This part is the base of an osmometer's moving head and holds the probe's mandrel in line with the sample tube. Positions are from the mandrel's axis; left and right are the user's.

- Mandrel: 13.94 mm shank, with a collar against the underside. It is exchangeable and must return to the same place.
- Two columns, 85 mm behind and 30 mm apart: 10.96 mm ends with shoulders below.
- On top: stirrer bracket with M3 threads 26 and 38 mm behind, 15.5 mm left; cover posts with M3 studs 26 and 67 mm behind, on the centre line; circuit board on M3 screws 18.5 and 57.5 mm behind, 15 mm right.
- The cover leaves 52 mm of width, 36 mm ahead and 97 mm behind.
- The underside lands on a boss round the columns at 21 mm/s.
- A hand may lift the head at the mandrel with 20 N.
- 800 a year; wiped with 70% ethanol.

The probe's place over the sample depends on three bores, one for the mandrel and two for the columns. They are reamed in one set-up through a single 10 mm plate of 6061 aluminium, 14 mm and 11 mm across.

Two M3 set screws hold the mandrel, one from the front and one from the right. Together they press its shank against the same side of the bore each time, so a new mandrel takes up the old one's position. Round this bore the plate narrows from 48 to 28 mm. That leaves a 7 mm wall, which a 6 mm screw can cross. Behind each column the wall is 5.5 mm, for a shorter set screw.

Lifting by hand bends the plate most across the column bores, where 26 mm of width is left: 20 x 85 / (26 x 10² / 6) = 4 MPa. The thickness serves the length of the bores and the cross threads more than strength.

Board and cover posts screw into threads in the plate. The bracket's screws come from below, with their heads partly sunk.

The model, in build123d:

```python
"""Head chassis."""

from collections import namedtuple
from math import radians, tan
from build123d import *

X, Y, Z = Vector(1, 0, 0), Vector(0, 1, 0), Vector(0, 0, 1)
CUT = Mode.SUBTRACT
PITCH = {3: 0.5, 4: 0.7, 5: 0.8, 6: 1, 12: 1}
CLEAR = {3: 3.4, 4: 4.5, 5: 5.5}
Bore = namedtuple("Bore", "kind d depth way places through", defaults=[False])  # kind: drill, flat, ream or tap


def grid(xs, ys):
    return [(x, y) for x in xs for y in ys]


def pair(half):
    return -half, half


COLUMN_X = 85
COLUMN_YS = pair(15)
HEAD_T = 10
SPIGOT_D = 11
COVER_SCREWS = (26, 67)
SHANK_D = 14
COIL_Y = 15.5
COIL_SCREWS = grid((26, 38), [COIL_Y])
COIL_SUNK = 1.5
HEAD_BOARD_AT = (38, -15)
HEAD_BOARD_HOLES = grid(pair(19.5), [0])
HEAD_HOLES = [Bore("ream", SHANK_D, HEAD_T, -Z, [(0, 0, HEAD_T)], True),
              Bore("ream", SPIGOT_D, HEAD_T, -Z, [(COLUMN_X, y, HEAD_T) for y in COLUMN_YS], True),
              Bore("drill", CLEAR[3], HEAD_T, -Z, [(x, y, HEAD_T) for x, y in COIL_SCREWS], True),
              Bore("flat", 6.2, COIL_SUNK, Z, [(x, y, 0) for x, y in COIL_SCREWS]),
              Bore("tap", 3, HEAD_T, -Z, [(x, 0, HEAD_T) for x in COVER_SCREWS] + [(HEAD_BOARD_AT[0] + x, HEAD_BOARD_AT[1], HEAD_T) for x, _ in HEAD_BOARD_HOLES], True),
              Bore("tap", 3, 6.5, -X, [(COLUMN_X + SPIGOT_D, y, HEAD_T / 2) for y in COLUMN_YS], True),
              Bore("tap", 3, 8, X, [(-SHANK_D, 0, HEAD_T / 2)], True),
              Bore("tap", 3, 8, Y, [(0, -SHANK_D, HEAD_T / 2)], True)]


def aim(point, way):
    return Plane(point, z_dir=way).location


def outline(points, plane):
    """A polygon; a third number rounds that corner."""
    with BuildSketch(plane) as sketch:
        Polygon(*[p[:2] for p in points], align=None)
        for p in points:
            if len(p) == 3:
                fillet(sketch.vertices().sort_by_distance((*p[:2], 0))[0], p[2])
    return sketch.sketch


def prism(points, zs, plane=Plane.XY, mode=Mode.ADD):
    extrude(outline(points, plane.offset(zs[0])), zs[1] - zs[0], dir=plane.z_dir, mode=mode)


def turned(points, mode=Mode.ADD):
    revolve(outline(points, Plane.XZ), Axis.Z, mode=mode)


def drill(bores):
    for b in bores:
        steps = [(b.d / 2, 0), (b.d / 2, b.depth)]
        if b.kind == "tap" and not b.through:
            steps += [((b.d - PITCH[b.d]) / 2, b.depth + n * PITCH[b.d]) for n in (0, 3)]
        point = 0 if b.through or b.kind == "flat" else steps[-1][0] * tan(radians(31))
        with BuildPart() as tool:
            turned([(0, 0), *steps, (0, steps[-1][1] + point)])
        add([aim(p, b.way) * tool.part for p in b.places], mode=CUT)


half = [(COLUMN_X + SPIGOT_D, 24, 2), (12, 24, 2), (4, SHANK_D, 6), (-SHANK_D, SHANK_D, 4)]
with BuildPart() as p:
    prism(half + [(x, -y, r) for x, y, r in half[::-1]], (0, HEAD_T))
    drill(HEAD_HOLES)

result = p.part
```
